Output shaft between a gearbox and a track sprocket. Distances count outboard from the inner end of the gearbox's hollow sleeve.
- Sleeve: 25 mm H8 bore, 0 to 92 mm, keyway for an 8 x 7 mm key. The gearbox fixes the shaft endwise.
- Bearing: 25 mm bore, 123.5 to 138.5 mm, inner ring 33.6 mm outside, pressed on before fitting.
- Between sleeve and bearing the housing's bore is 46 mm.
- Sprocket hub: 25 mm bore, 138.5 to 200.5 mm, keyway for an 8 x 7 mm key.
- End plates with 10.5 mm holes press on sleeve and hub, at 0 and 200.5 mm.
- The shaft goes in from outboard with its bearing on.
- Peak torque 110 N m, with 2,100 N radial at 195.5 mm.
- 600 a year, for outdoor machines.

The worst section is where the hub's keyway starts, at 141.5 mm. The blow bends it with 2,100 N x 54 mm = 113 N m, about 91 MPa on the cut section, and the torque adds 40 MPa of shear. C45 bar carries both.

A collar, 32 mm across, fills the length from 92 to 123.5 mm. One end stops against the sleeve and the other backs the bearing's inner ring, so each end screw clamps its own stack. The shaft runs from 1 to 199.5 mm, 1 mm short of each plate, and has M10 threads 25 mm deep in both ends.

The bearing seat is 25.01 mm for a press fit. The rest is 24.98 mm, so the bearing slides over the hub's seat first. All are ground between centres.

A wheel can't grind a sharp corner between collar and seat, and cracks start there; one of the two corners lies beside the bearing, where the blow bends the shaft most. So the bearing's corner has a 0.6 mm radius, which clears the ring's 1 mm chamfer, and the sleeve's corner a groove 2 mm wide and 0.3 mm deep. The groove's root runs into the collar's face in a 0.3 mm radius, which stays below the sleeve's bore. The 24.4 mm left in the groove carries the torque at 39 MPa.

With only 0.5 mm chamfers at the threads' mouths, the grinder's centres would bear on the threads. Both ends therefore have 60 degree centres 15 mm across, and behind them a 10.5 mm recess, so the thread runs from 7.5 to 25 mm deep.

The keyways take keys 63 and 56 mm long, at 53 and 61 MPa on the flanks under peak torque. Both lie on the same side and are milled in one setting.

The model, in CadQuery:

```python
"""Drive shaft. z runs outboard from its inner end, which lies 1 mm outboard of the sleeve's inner end.

Places among the constants, such as MAIN_X, count from the machine's middle, 104.5 mm inboard of the sleeve's inner end.
"""

import cadquery as cq

GAUGE = 600
PLATE_X = 194
EDGE = 0.5
GEAR_FACE = 43.5
GEAR_END = 46
GEAR_X = PLATE_X - GEAR_FACE
SPROCKET_T = 10
SHAFT_BORE, SHAFT_D, JOURNAL_D, COLLAR_D = 25, 24.98, 25.01, 32  # g6 in reducer and hub, k5 in the bearing
MAIN_W = 15
MAIN_X = 228
SPROCKET_X = GAUGE / 2 - SPROCKET_T / 2
HUB_X, HUB_END = MAIN_X + MAIN_W, SPROCKET_X + SPROCKET_T
SHAFT_X, SHAFT_END, COLLAR_X = GEAR_X - GEAR_END + 1, HUB_END - 1, GEAR_X + GEAR_END
SHAFT_TAP, SHAFT_TAP_DEPTH = 10, 25
CENTRE_D, RECESS_D, RECESS_DEPTH = 15, 10.5, 7.5  # 60 degree centres for grinding; the recess keeps their points off the thread
CORNER_R = 0.6  # at the bearing, inside its ring's 1 mm chamfer
GROOVE_W, GROOVE_DEPTH = 2, 0.3  # at the sleeve's corner, where the wheel runs out
KEY_W = 8
KEY_H = 7
KEY_DEPTH = 4
KEYS = ((GEAR_X, 63), ((HUB_X + HUB_END) / 2, 56))  # middle, length: 53 and 61 MPa on the flanks at peak torque
PITCHES = {3: 0.5, 4: 0.7, 5: 0.8, 8: 1.25, 10: 1.5, 16: 2}


def round_piece(*points):
    """A round piece from its outline (radius, z)."""
    return cq.Workplane("XZ").polyline(points).close().revolve(360, (0, 0), (0, 1))


def drill_depth(d, depth):
    """How deep the tap drill's full diameter goes under a blind thread."""
    return depth + 3 * PITCHES[d]


def tapped_end(d, depth, face, way):
    """A centre and blind tapped hole that enter the end at z = face; way points into the metal."""
    core, deep = (d - PITCHES[d]) / 2, drill_depth(d, depth)
    mouth, recess = CENTRE_D / 2, RECESS_D / 2
    points = ((0, 0), (mouth, 0), (recess, (mouth - recess) * 3 ** 0.5), (recess, RECESS_DEPTH), (d / 2, RECESS_DEPTH),
              (d / 2, depth), (core, depth), (core, deep), (0, deep + 0.6 * core))
    return round_piece(*[(r, face + way * z) for r, z in points])


SHAFT_L, JOURNAL_END = SHAFT_END - SHAFT_X, HUB_X - EDGE

# The groove slopes up to the sleeve's seat; its root's radius ends level with the seat, clear of the sleeve
seat, floor, corner = SHAFT_D / 2, SHAFT_D / 2 - GROOVE_DEPTH, COLLAR_X - SHAFT_X
shaft = round_piece(
    (0, 0),
    (seat - 2 * EDGE, 0),
    (seat, 2 * EDGE),
    (seat, corner - GROOVE_W),
    (floor, corner - GROOVE_W / 2),
    (floor, corner),
    (COLLAR_D / 2, corner),
    (COLLAR_D / 2, MAIN_X - SHAFT_X),
    (JOURNAL_D / 2, MAIN_X - SHAFT_X),
    (JOURNAL_D / 2, JOURNAL_END - SHAFT_X),
    (seat, JOURNAL_END - SHAFT_X),
    (seat, SHAFT_L - 2 * EDGE),
    (seat - 2 * EDGE, SHAFT_L),
    (0, SHAFT_L),
)
for z, radius in ((corner, GROOVE_DEPTH), (MAIN_X - SHAFT_X, CORNER_R)):
    shaft = (
        shaft.edges("%CIRCLE")
        .filter(lambda e: abs(e.Center().z - z) < 0.1 and e.radius() < COLLAR_D / 2 - 1)
        .fillet(radius)
    )

for face, way in ((0, 1), (SHAFT_L, -1)):
    shaft = shaft.cut(tapped_end(SHAFT_TAP, SHAFT_TAP_DEPTH, face, way))

for at, length in KEYS:
    keyway = (
        cq.Workplane("YZ", origin=(SHAFT_BORE / 2 - KEY_DEPTH, 0, at - SHAFT_X))
        .slot2D(length, KEY_W, 90)
        .extrude(KEY_H)
    )
    shaft = shaft.cut(keyway)

result = shaft
```
